Inside a drone's box, the corners that hold the four rotor arms must be tied together above the circuit boards, and the same piece carries a 32 g radio. Taking the point where the rotor arms' axes cross as origin, it drops in from above onto ledges at z = 10.3, between pads whose faces stand at y = ±33. M2.5 screws come through these pads along y at x = ±32.2, z = 14.8. The cut corners' inner walls lie on |x| + |y| = 68.3. The radio's two ears rest at z = 12.8, with holes for 2.2 mm tapping screws at (±25, 23). A heat sink fills |x| < 19, y > 23.7 from z = 9.8 up. Nuts at (±15.25, ±15.25) reach z = 8.8 and their screws' ends z = 9.5, and sockets at (0, 1) and (0, 7) must stay within a finger's reach. If the box's walls gave no help, full thrust would push each corner inward with 150 N. Make 100 a year, for dry air.

The load runs along the diagonals, so the piece is a flat cross. Its arms are 8 wide and 2.5 thick, and 150 N straight along them makes 7.5 MPa. But the screws push 3.25 mm above the arms' middle. If the lugs could tip freely, that would add 150 × 3.25/8.3 = 59 MPa, too much for PA12. So the cross stiffens the corners, and the box's walls must take a good part of the load. The arms meet in a ring, 32 outside and 22 inside, which leaves a finger's way to the sockets. Only 5 wide, the ring is the weakest section. Freely tipping lugs would bend it between the arms with 150 × 3.25/(2 sin 45°) = 345 N mm, which makes 345/5.2 = 66 MPa, and the straight push adds about 22 MPa (8.5 from pressure, 14 from bending). So the ring needs the walls' help even more than the arms do.

I print it flat in nylon powder, so that the arms lie along the layers. A lug 9 mm high at each corner takes a brass insert facing the screw, and stands 0.2 mm off pad and corner wall, so the walls centre it. No bar joins the two rear lugs, because the heat sink lies there. Two posts, 5.6 across and 6 deep, give the radio's screws their thread.

CAD program (FreeCAD, mm):

```python
"""Upper frame."""

import math
import FreeCAD as App
import Part
from FreeCAD import Vector

PLAY = 0.2  # between each lug and the pad and corner wall beside it
LEAD_IN = 0.4
PILOT = {1.7: 1.3, 2.2: 1.7}
INSERT_LENGTH = {2: 2.5, 2.5: 4, 3: 6}
BOX_HALF, BOX_FLAT = 47.5, 25
BOX_CORNER_R = (BOX_HALF + BOX_FLAT) / math.sqrt(2)
WALL, CORNER_WALL = 2, 3
ROOM_HALF = BOX_HALF - WALL
ROOM_FLAT = (BOX_CORNER_R - CORNER_WALL) * math.sqrt(2) - ROOM_HALF
FRAME_X, FRAME_SCREW_Z = 32.2, (-10, 14.8)
FRAME_Y = 33
FRAME_T = 2.5
FRAME_LUG = (7.4, 9)
FRAME_SEAT_Z = (FRAME_SCREW_Z[0] + FRAME_LUG[0] / 2, FRAME_SCREW_Z[1] - FRAME_LUG[1] / 2)
FRAME_HUB = ((26, 14), (32, 22))  # outside and hole; a finger reaches the flight controller's sockets through the upper one
RADIO_EAR_X = 25
RADIO_EAR_Y = 23
RADIO_Z = FRAME_SEAT_Z[1] + FRAME_T
SIDES = (1, -1)


def spot(point, way):
    """A place whose z axis points along way: out of the work, toward a screw's head."""
    return App.Placement(Vector(*point), App.Rotation(Vector(0, 0, 1), Vector(*way)))


def cylinders(places, d, depth):
    """Cylinders that go down from each place."""
    cylinder = Part.makeCylinder(d / 2, depth, Vector(0, 0, -depth))
    return [cylinder.transformed(place.toMatrix()) for place in places]


def holes(work, places, d, depth):
    return work.cut(cylinders(places, d, depth))


def insert_holes(work, places, thread, deeper=2):
    return holes(work, places, thread + 1, INSERT_LENGTH[thread] + deeper)


FRAME_ENDS = [[spot((i * FRAME_X, j * (FRAME_Y - PLAY), z), (0, j, 0)) for i in SIDES for j in SIDES] for z in FRAME_SCREW_Z]
RADIO_HOLES = [spot((i * RADIO_EAR_X, RADIO_EAR_Y, RADIO_Z), (0, 0, 1)) for i in SIDES]


def frame_cross(level):
    """A cross that ties the four arm roots together. Its lugs point away from the arm axis, and the corner walls centre them."""
    away, face, corner = 2 * level - 1, FRAME_Y - PLAY, ROOM_HALF + ROOM_FLAT - PLAY * math.sqrt(2)
    seat = FRAME_SEAT_Z[level]
    tip, back, side = (FRAME_X, FRAME_Y - 5.2), FRAME_Y - 9, FRAME_X + 5.5
    # back is 9 behind the nominal face
    outline = [(FRAME_X - 4, face), (FRAME_X - 4, back), (side, back), (side, corner - side), (corner - face, face)]
    points = [Vector(x, y, seat) for x, y in outline]
    lug = Part.Face(Part.makePolygon(points + points[:1])).extrude(Vector(0, 0, away * FRAME_LUG[level]))
    seat_edges = [e for e in lug.Edges if abs(e.CenterOfMass.z - seat) < 1e-4]
    lug = lug.makeChamfer(LEAD_IN, sorted(seat_edges, key=lambda e: e.CenterOfMass.y)[-2:])
    lugs = [lug, lug.mirror(Vector(0, 0, 0), Vector(0, 1, 0))]
    lugs += [s.mirror(Vector(0, 0, 0), Vector(1, 0, 0)) for s in lugs]

    low = min(seat, seat + away * FRAME_T)
    reach = math.hypot(*tip)
    angle = math.degrees(math.atan2(tip[1], tip[0]))
    bar = Part.makeBox(2 * reach, 8, FRAME_T, Vector(-reach, -4, low))
    bars = [bar.rotated(Vector(0, 0, 0), Vector(0, 0, 1), i * angle) for i in SIDES]
    hub = Part.makeCylinder(FRAME_HUB[level][0] / 2, FRAME_T, Vector(0, 0, low))
    web = hub.multiFuse(bars).cut(Part.makeCylinder(FRAME_HUB[level][1] / 2, FRAME_T, Vector(0, 0, low)))

    cross = web.multiFuse(lugs).removeSplitter()
    return insert_holes(cross, FRAME_ENDS[level], 2.5, 2.5)


frame = frame_cross(1)
frame = frame.multiFuse(cylinders(RADIO_HOLES, 2 * 2.8, 6)).removeSplitter()
frame = holes(frame, RADIO_HOLES, PILOT[2.2], 6)

result = frame.removeSplitter()
Part.show(result)
```
